This is the visible right rear leg of a toy dog: the hub, and the paw's outer half. A separate cover closes the paw from inside, on a plane at depth 39.

Depths run outward from the toy's middle plane, in mm; the hip axis is 49.5 above the floor. A lever turns the leg 12° each way by a key from depth 29.6 to 35: Ø7.4 with two flats 4.8 apart, upright at mid swing. The key's end has a pilot hole for a 2.3 mm screw. The body's bearing, Ø12.6, ends at 29.5. Round it lies a ring with its floor at 24.0, Ø32 inside, and its rim at 29.

A Ø22 cap hides the screw. It seats at 36.6, and two tongues, 4.5 wide, catch at 35, fore and aft.

A child may push the toes outward with 70 N or twist the leg with 0.45 N m. 200,000 a year.

The push must not hang on the key, so the hub has a skirt, Ø26.4, that ends 0.2 mm above the ring's floor and lands there. Six ribs, 1.2 mm thick, tie it to the keyed boss in the middle.

Twist goes through the flats: 450 N mm gives about 120 N on half of each flat, or 9.5 MPa on average over 2.8 x 4.5 mm, as the hole's lead-in and the chamfer on the key's end take 0.8 of the 5.3 mm. ABS carries that and gives a good white surface.

The screw clamps a 1.6 mm floor to the key's end. Two windows in that floor let the cap's tongues through.

A stalk 17 mm wide joins the hub to the paw, which is a hollow shell with 1.6 mm walls, open at depth 39. Two Ø2.2 pins and a screw boss locate and hold the cover. With the paw split there, both halves can be injection moulded without a closed cavity.

The part in CadQuery (millimetres):

```python
"""Right rear leg.

The origin is where the hip axis meets the toy's middle plane. X runs up the leg and Y forward; at mid swing X leans 14.5 degrees forward.
The leg is drawn as a left one, with depths along +Z, and mirrored at the end, so that the result's depths run to -Z.
"""

import math
import cadquery as cq

DRAFT = 0.8
GAP = 0.1  # round a piece that only sits in its place
PLAY = 0.2  # on the diameter of a running fit
FAR = 34  # beyond the widest shell
REAR_PAW_ROWS = [(-48, -11.5, 1.5, 8.5, -4.5, 2.4, 2.4), (-40, -17, 13.5, 12, -1.5, 2.4, 2.5), (-30.5, -14.5, 14.5, 11, 0, 2.4, 2.4), (-20, -10.5, 12.5, 9.5, 0, 2.3, 2.3), (-15, -5, 7, 5.5, 0.5, 2.2, 2.2)]
WALL = 1.6
RIB = 1.2
RING_SEAT = 22.6
RING_FLOOR = 1.4
HUB_D, HUB_WAIST, HUB_FACE, HUB_FACE_D, HUB_BELLY = 30.4, 32, 42.1, 23.2, (14.5, 36.5)
SKIRT_FOOT, SKIRT_R, SKIRT_SHOULDER = RING_SEAT + RING_FLOOR + PLAY, 13.2, (13.3, 27.8)  # the hub rounds in over its ring's dish
HUB_BASE, HUB_FLOOR, HUB_BOSS_D, HUB_RIBS, CATCH_ANGLE = 29.7, 35, 10.6, 6, 90
CAP_D = 22
CATCH_WIDTH = 4.5
REAR_LEG = dict(rows=REAR_PAW_ROWS, seam=39, lean=-14.5, toe=(-42.5, 7), toe_r=6.5, toe_tip=7.8, stalk=0.5, pins=[(-24, 1), (-41.5, -5)])
PAW_SCREW = (-32.5, -0.5)
STALK_WIDTH, STALK_SPAN, STALK_BELOW, STALK_ABOVE = 17, (-19, -5), 2.6, (3.6, -1.8)
TOE_SEAM, TOE_STEP = 4.2, 1.2
PILOT_D, PILOT_DEPTH, CLEAR_D, BOSS_D = 1.9, 16, 2.6, 4.7
PIN_D = 2.2
PIN_LENGTH = 3.5
POST_D = 4.2
KEY_D = 7.4
KEY_FLATS = 4.8


def polar(length, angle):
    return length * math.cos(math.radians(angle)), length * math.sin(math.radians(angle))


def blend(rows, t):
    """The section at t (0 to 1) of the cubic B-spline that the rows control, closed to a round tip at each end."""
    tips = [(row[0], row[4], row[4], 0, *row[4:]) for row in (rows[0], rows[-1])]
    rows = [tips[0], *rows, tips[1]]
    spans = len(rows) - 3
    knots = [min(max(k - 3, 0), spans) / spans for k in range(spans + 7)]
    first = min(int(t * spans), spans - 1)
    near = rows[first:first + 4]
    for level in (1, 2, 3):
        for k in range(3, level - 1, -1):
            share = (t - knots[first + k]) / (knots[first + k + 4 - level] - knots[first + k])
            near[k] = [a + (b - a) * share for a, b in zip(near[k - 1], near[k])]
    return near[3]


def skin_point(rows, t, angle):
    x, low, high, half, mid, full_low, full_high = blend(rows, t)
    up, out = math.sin(math.radians(angle)), math.cos(math.radians(angle))
    height, full = (high - mid, full_high) if up > 0 else (mid - low, full_low)
    reach = (abs(up) ** full + abs(out) ** full) ** (-1 / full)
    return cq.Vector(x, mid + height * reach * up, half * reach * out)


def skin(rows, depth=0, seam=180, around=24):
    """A smooth solid along X through the rows, depth under their surface. seam: where its sections start, in degrees up from +Z."""
    count, tip, sections = 3 * len(rows) + 4, 0.04 / len(rows), []
    angles = [seam + 360 * j / around for j in range(around)]
    for k in range(count):
        t, points = 0.5 - (0.5 - tip) * math.cos(math.pi * k / (count - 1)), []
        for angle in angles:
            point = skin_point(rows, t, angle)
            if k in (0, count - 1):
                points.append(cq.Vector(point.x + (-depth if k else depth), point.y, point.z))
                continue
            along = skin_point(rows, t + tip / 2, angle) - skin_point(rows, t - tip / 2, angle)
            across = skin_point(rows, t, angle + 3) - skin_point(rows, t, angle - 3)
            points.append(point - along.cross(across).normalized() * depth)
        edge = cq.Edge.makeSpline(points, periodic=True, parameters=list(range(around + 1)))
        sections.append(cq.Wire.assembleEdges([edge]))
    return cq.Workplane(obj=cq.Solid.makeLoft(sections))


def peg(at, d, start, end, draft=DRAFT):
    """A round along Z, d across at start, that narrows toward end by draft (or widens, if that is negative)."""
    base, way, length = cq.Vector(*at, start), cq.Vector(0, 0, end - start), abs(end - start)
    if not draft:
        return cq.Workplane(obj=cq.Solid.makeCylinder(d / 2, length, base, way))
    return cq.Workplane(obj=cq.Solid.makeCone(d / 2, d / 2 - length * math.tan(math.radians(draft)), length, base, way))


def block(at, size, start, end, draft=DRAFT, angle=0):
    """A rectangle along +Z, of that size at start and turned by angle, that narrows toward end like a peg."""
    (wide, high), length = size, end - start
    less = length * math.tan(math.radians(draft))
    wedge = cq.Solid.makeWedge(wide, length, high, less, less, wide - less, high - less)
    return (
        cq.Workplane(obj=wedge)
        .translate((-wide / 2, 0, -high / 2))
        .rotate((0, 0, 0), (1, 0, 0), 90)
        .rotate((0, 0, 0), (0, 0, 1), angle)
        .translate((*at, start))
    )


def lead_in(at, d, mouth):
    """The chamfer at a hole's mouth."""
    return peg(at, d + 0.8, mouth - 0.1, mouth + 0.5, 45)


def screw_boss(at):
    """The cored boss that stands in the shell at its screw."""
    return peg(at, BOSS_D, -4, FAR, -DRAFT).cut(peg(at, PILOT_D + 0.1, -5, PILOT_DEPTH))


def pin(at, d, root, tip, lead=0.35):
    """A drafted pin, pointing down, with a chamfered tip."""
    return peg(at, d, root, tip).faces("<Z").edges().chamfer(lead)


def left_of(level=0):
    return cq.Workplane("XY", origin=(0, 0, level)).box(300, 300, 100, centered=(True, True, False))


def toes(leg, depth):
    """The outer toe, on the paw's seam."""
    r, step, tip = leg["toe_r"] - depth, leg["toe_r"] - TOE_STEP - depth, leg["toe_tip"] - depth
    toe = cq.Workplane("XZ").moveTo(0, -1).lineTo(r, -1).lineTo(r - 0.03, 0.6)
    if depth:
        # a round cap, level at the tip
        x, z = step - 0.2, TOE_SEAM + 0.6
        half = math.atan2(tip - z, x)
        cap_r = x / math.sin(2 * half)
        toe = toe.lineTo(x, z).threePointArc((cap_r * math.sin(half), tip - cap_r * (1 - math.cos(half))), (0, tip))
    else:
        toe = (
            toe.spline([(r - 0.35, 3), (step, TOE_SEAM)], tangents=[(-0.03, 1), (-1, 0.15)], includeCurrent=True)
            .spline([(0.85 * step, 0.4 * TOE_SEAM + 0.6 * tip), (0, tip)], tangents=[(-0.02, 1), (-1, 0)], includeCurrent=True)
        )
    return toe.close().revolve(360, (0, 0, 0), (0, 1, 0)).translate((*leg["toe"], 0))


def paw_form(leg, depth=0):
    """Half a paw with its toes, from the seam up; with a depth, for the hollow, it starts a little under the seam."""
    return skin(leg["rows"], depth, around=20).union(toes(leg, depth)).intersect(left_of(-0.5 if depth else 0))


def paw_room(leg):
    """The hollow in half a paw, less what stands in it: the screw's boss and two posts."""
    room = paw_form(leg, WALL).faces("<Z").wires().toPending().extrude(-STALK_BELOW)
    room = room.cut(screw_boss(PAW_SCREW))
    for at in leg["pins"]:
        room = room.cut(peg(at, POST_D, -4, FAR, -DRAFT))
    return room.cut(peg((0, 0), HUB_D + 0.5, -4, FAR, -DRAFT))


def stalk(leg):
    """The neck between hub and paw."""
    # a gusset fills in under it, down to the hub's rim, where the mould would have an undercut
    (end, start), seam = STALK_SPAN, leg["seam"]
    under = peg((0, 0), 2 * FAR, seam - STALK_BELOW, HUB_BASE - 1, 0).cut(peg((0, 0), HUB_D + 0.3, HUB_BASE - 1, seam, -DRAFT))
    return (
        cq.Workplane("XZ", origin=(0, leg["stalk"], 0))
        .polyline([(end, HUB_WAIST), (start, HUB_WAIST), (start, seam + STALK_ABOVE[1]), (end, seam + STALK_ABOVE[0])])
        .close()
        .extrude(STALK_WIDTH / 2, both=True)
        .faces(">Z")
        .edges("not >X")
        .fillet(2.4)
        .cut(under)
    )


def leg_key(gap=0):
    """The double flat by which a lever turns its leg."""
    return peg((0, 0), KEY_D + gap, HUB_BASE - 1, HUB_FLOOR).intersect(block((0, 0), (KEY_FLATS + gap, 2 * KEY_D), HUB_BASE - 1, HUB_FLOOR))


def catch_windows():
    """Where the hub cap's catches go through the hub's floor."""
    rim = peg((0, 0), CAP_D + PLAY - 0.04, HUB_FLOOR - 1, HUB_FACE, 0)
    return [block(polar(side * CAP_D / 2, CATCH_ANGLE), (4.4, CATCH_WIDTH + 0.6), HUB_FLOOR - 1, HUB_FACE, 0, CATCH_ANGLE).intersect(rim) for side in (1, -1)]


def hub_room():
    """The hollow behind a hub's floor, less its boss and the ribs that tie this to the skirt."""
    room = peg((0, 0), 2 * (SKIRT_R - RIB), SKIRT_FOOT, HUB_FLOOR).cut(peg((0, 0), HUB_BOSS_D, HUB_BASE, HUB_FACE, -DRAFT))
    for k in range(HUB_RIBS // 2):
        room = room.cut(block((0, 0), (HUB_D, RIB), HUB_BASE + GAP, HUB_FACE, -DRAFT, 360 * k / HUB_RIBS))
    return room


def outer_leg(leg):
    """A left leg: hub, stalk and the paw's outer half. Pushed sideways, it lands with its skirt on the ring's floor."""
    r, seam = HUB_D / 2, (0, 0, leg["seam"])
    part = (
        cq.Workplane("XZ")
        .moveTo(0, SKIRT_FOOT)
        .lineTo(SKIRT_R, SKIRT_FOOT)
        .lineTo(*SKIRT_SHOULDER)
        .spline([(r, HUB_WAIST)], tangents=[(3, 1), (0.03, 1)], includeCurrent=True)
        .spline([HUB_BELLY, (HUB_FACE_D / 2, HUB_FACE)], tangents=[(-0.03, 1), (-1.2, 1)], includeCurrent=True)
        .lineTo(0, HUB_FACE)
        .close()
        .revolve(360, (0, 0, 0), (0, 1, 0))
        .union(stalk(leg))
        .cut(peg((0, 0), CAP_D + PLAY, HUB_FLOOR + WALL, HUB_FACE + 3, -DRAFT))
        .cut(hub_room())
        .union(paw_form(leg).translate(seam))
        .cut(paw_room(leg).translate(seam))
        .cut(lead_in(PAW_SCREW, PILOT_D, 0).translate(seam))
    )
    # locating pins that stand out of the posts
    for at in leg["pins"]:
        part = part.union(pin(at, PIN_D, 0.5, -PIN_LENGTH).translate(seam))
    part = (
        part.cut(leg_key(GAP).rotate((0, 0, 0), (0, 0, 1), leg["lean"] - 90))
        .cut(peg((0, 0), CLEAR_D, HUB_BASE, HUB_FACE, 0))
        .cut(lead_in((0, 0), KEY_D, HUB_BASE))
    )
    for window in catch_windows():
        part = part.cut(window)
    return part


result = outer_leg(REAR_LEG).mirror("XY")
```
